- Connects the ends of two neighbouring heater coils, so that eight coils work in series.
- Coils: FeCrAl wire of 1.4 mm, 10 mm outside and 7.2 mm inside. Their axes are parallel and 38.2 mm apart; their ends are level.
- Above the coils' ends there are 4 mm of height, up to a fibre cover.
- Current: 10 A.
- Temperature: chamber at 1,000 °C in continuous use, and the link at up to 1,200 °C at the peak, in air.
- The joint to each coil must last as long as the coil and can't be reached once covered.
- Seven in each of six heater modules: 1,680 a year.

A link at this heat has to survive in air and make a lasting joint with FeCrAl wire. I use rod of the same alloy, so each weld joins like to like and both sides grow the same protective oxide.

The rod is 2.5 mm thick. That is 3.2 times the wire's section, so 10 A makes less than a third of the heat in each millimetre. Per unit of surface the load is (1.4 / 2.5)³ = 0.18 of the wire's. The link adds little heat of its own under its cover.

It is bent as a staple. The legs stand 42.9 mm apart, wider than the coils' axes, so each lies against the far inner side of its coil and touches the turns it is welded to. They reach 10 mm into the coils.

The bridge takes 2.5 of the 4 mm above the coils, with 0.75 mm free on either side.

The part in build123d (millimetres):

```python
"""Coil link. Its legs are welded into the ends of two neighbouring coils.

The origin is the middle of the bridge, on its axis, 2 mm above the coils' ends; the legs point to -z.
"""

import math
from types import SimpleNamespace as Sizes
from build123d import *

COILS = 8
COIL_R = 98
COIL_D = 10
COIL_L = 184
WIRE_D = 1.4
COIL_ANGLES = [(k + 0.5) * 180 / COILS for k in range(COILS)]
LINK = Sizes(d=2.5, bend=4, leg=12, x=COIL_L / 2 + 2)  # rod of three times the wire's section runs cool
LINK_LAY = (COIL_D - LINK.d) / 2 - WIRE_D


def polar(r, angle):
    return r * math.cos(math.radians(angle)), r * math.sin(math.radians(angle))


def both_sides(half):
    """A line that is symmetric about u = 0, from its second half."""
    return [(-p[0], *p[1:]) for p in half[::-1]] + half


def circles(points, d, plane=Plane.XY):
    with BuildSketch(plane) as sketch:
        with Locations(*points):
            Circle(d / 2)
    return sketch.sketch


def wire_along(points, d, radius, mode=Mode.ADD):
    """Sweeps a round wire along straight lengths with bends between them."""
    with BuildLine() as path:
        FilletPolyline(*points, radius=radius)
    sweep(circles([(0, 0)], d, Plane(origin=points[0], z_dir=Vector(points[1]) - Vector(points[0]))), path.line, mode=mode)


def coil_centres():
    return [Vector(0, *polar(COIL_R, angle)) for angle in COIL_ANGLES]


def link_path():
    first, second = coil_centres()[:2]
    half = (second - first).length / 2 + LINK_LAY
    return [(x, 0, z) for x, z in both_sides([(half, 0), (half, -LINK.leg)])]


with BuildPart() as link:
    wire_along(link_path(), LINK.d, LINK.bend)

result = link.part
```
